If a welding robot's waist overruns its range, a cast lug under the turret strikes this pin, which stands upright in the cast base. The pin is meant to be spent, and both castings are meant to survive.
- Bore in the base: 22 mm H7, 40 mm deep. Datum: its mouth.
- The lug comes from either side; its lower edge passes 30 mm above the mouth.
- Free height above the mouth: 50 mm.
- Energy to take: about 230 J, at a force near 20 kN.
- An M6 set screw enters the bore from the side, 24 mm below the mouth.
- A technician replaces the pin from above, through a 44 mm opening, with nothing to grip it by but its top.
- 100 a year, plus spares.

The pin should bend, so I choose S355 and leave it soft; a hardened pin could snap or pass the blow on. At 22 mm diameter its full plastic moment is 22³ / 6 × 345 = 612 N m, as S355 over 16 mm thick is rated at 345 MPa. With the lug pushing 30 mm up, it yields at about 20 kN, and 230 J are used up in 11 mm of travel.

It is turned from bar, 86 mm long: 40 mm in the bore and 46 mm above, so the lug overlaps it by 16 mm. The diameter is 0.04 mm under the bore for a slip fit. A groove 8 mm wide and 20 mm in diameter, 24 mm down, takes the set screw, whose burr then can't jam the pin in its bore. An M8 thread in the top takes a puller.

The part in build123d (millimetres):

```python
"""Waist stop pin."""

import math
from collections import namedtuple
from build123d import *

PLAY = 0.04
PITCH = {3: 0.5, 4: 0.7, 5: 0.8, 6: 1, 8: 1.25, 10: 1.5, 12: 1.75, 16: 2, 20: 2.5}  # ISO 261, coarse
DRILL_POINT = 140
WAYS = {"+Z": ((0, 0, 1), (1, 0, 0)), "-Z": ((0, 0, -1), (1, 0, 0)), "+Y": ((0, 1, 0), (1, 0, 0)), "-Y": ((0, -1, 0), (1, 0, 0)),
        "+X": ((1, 0, 0), (0, 1, 0)), "-X": ((-1, 0, 0), (0, -1, 0))}
Holes = namedtuple("Holes", "face at d depth kind through sink pitch")
Cut = namedtuple("Cut", "face rim top floor lead")


def facing(way, x=0, y=0, z=0):
    return Plane((x, y, z), x_dir=WAYS[way][1], z_dir=WAYS[way][0])


def tapped(face, at, d, depth, through=False, pitch=None):
    return Holes(face, at, d, depth, "tap", through, None, pitch or PITCH[d])


CENTRE = [(0, 0)]
WAIST_PIN_D = 22
WAIST_PIN_SUNK = 40
WAIST_PIN_H = 46
WAIST_PIN_PROFILE = [(0, -WAIST_PIN_SUNK), (WAIST_PIN_D - PLAY, -WAIST_PIN_SUNK, 1), (WAIST_PIN_D - PLAY, WAIST_PIN_H, 1), (0, WAIST_PIN_H)]
WAIST_PIN_PULLER = tapped(facing("+Z", z=WAIST_PIN_H), CENTRE, 8, 10)
PIN_GROOVE_D = 20
PIN_GROOVE_W = 8
PIN_GROOVE_Z = -24


def outline(rim):
    """The face inside the tangents and arcs that run round the rim's circles."""
    if len(rim) == 1:
        return Face(Wire([Edge.make_circle(rim[0][2], Plane(rim[0][:2]))]))
    normals = [math.atan2(b[1] - a[1], b[0] - a[0]) - math.acos((a[2] - b[2]) / math.dist(a[:2], b[:2])) for a, b in zip(rim, rim[1:] + rim[:1])]
    on = lambda circle, angle: Vector(circle[0] + circle[2] * math.cos(angle), circle[1] + circle[2] * math.sin(angle))
    edges = []
    for k, circle in enumerate(rim):
        come, go = normals[k - 1], normals[k]
        sweep = (go - come) % math.tau if circle[2] > 0 else -((come - go) % math.tau)
        if circle[2]:
            edges.append(Edge.make_three_point_arc(on(circle, come), on(circle, come + sweep / 2), on(circle, go)))
        edges.append(Edge.make_line(on(circle, go), on(rim[(k + 1) % len(rim)], go)))
    return Face(Wire(edges))


def corners(profile):
    """A turned profile as (radius, z) points, with its chamfers cut."""
    points, out = [Vector(p[0] / 2, p[1]) for p in profile], []
    for k, (here, given) in enumerate(zip(points, profile)):
        ways = (points[k - 1] - here, points[(k + 1) % len(points)] - here)
        out += [here + way.normalized() * given[2] for way in ways] if len(given) > 2 else [here]
    return [(p.X, p.Y) for p in out]


def half_section(profile):
    return Plane.XZ * Face(Wire.make_polygon(corners(profile)))


def hole_depths(holes):
    """Diameter and full-diameter depth of the drill, and the depth of the tap or reamer after it."""
    if holes.kind == "tap":
        depth = holes.depth + 2 * holes.pitch * holes.through
        return round(round((holes.d - holes.pitch) * 20) / 20, 2), depth + 2 * holes.pitch, depth
    depth = holes.depth + holes.through
    return (holes.d - 0.2, depth + 1, depth) if holes.kind == "ream" else (holes.d, depth, depth)


def hole_tool(holes):
    core, deep, sized = hole_depths(holes)
    point = core / 2 / math.tan(math.radians(DRILL_POINT / 2))
    mouth = [(holes.sink[0], 0.5), (holes.sink[0], -holes.sink[1]), (holes.d, -holes.sink[1])] if holes.sink else [(holes.d, 0.5)]
    if holes.kind == "countersink":
        mouth = [(holes.sink[0] + 1, 0.5), (holes.d, (holes.d - holes.sink[0]) / 2)]
    step = [(holes.d, -sized), (core, -sized)] if deep > sized else []
    return Solid.revolve(half_section([(0, 0.5), *mouth, *step, (core, -deep), (0, -deep - point)]), 360, Axis.Z)


def cut_tool(cut):
    if len(cut.rim) > 1:
        return Solid.extrude(Pos(0, 0, cut.floor) * outline(cut.rim), (0, 0, cut.top - cut.floor + 0.3))
    x, y, r = cut.rim[0]
    mouth = [(2 * (r + cut.lead + 0.3), cut.top + 0.3), (2 * r, cut.top - cut.lead)] if cut.lead else [(2 * r, cut.top + 0.3)]
    return Pos(x, y) * Solid.revolve(half_section([(0, cut.top + 0.3), *mouth, (2 * r, cut.floor), (0, cut.floor)]), 360, Axis.Z)


def machine(*features):
    """Cuts faces, seats and hole patterns from the part that is being built."""
    for feature in features:
        if isinstance(feature, Cut):
            add(feature.face * cut_tool(feature), mode=Mode.SUBTRACT, clean=False)
        else:
            tool = hole_tool(feature)
            add([feature.face.location * Pos(*at) * tool for at in feature.at], mode=Mode.SUBTRACT, clean=False)


def rod(d, low, high, at=CENTRE, mode=Mode.ADD):
    with Locations(*[(x, y, (low + high) / 2) for x, y in at]):
        Cylinder(d / 2, high - low, mode=mode)


def bore(d, low, high, at=CENTRE):
    rod(d, low, high, at, Mode.SUBTRACT)


def sleeve(inner, outer, length, low=0):
    with BuildPart() as part:
        rod(outer, low, low + length)
        bore(inner, low, low + length)
    return part.part


with BuildPart() as pin:
    revolve(half_section(WAIST_PIN_PROFILE), Axis.Z)
    add(sleeve(PIN_GROOVE_D, WAIST_PIN_D + 2, PIN_GROOVE_W, PIN_GROOVE_Z - PIN_GROOVE_W / 2), mode=Mode.SUBTRACT)
    machine(WAIST_PIN_PULLER)

result = pin.part
```
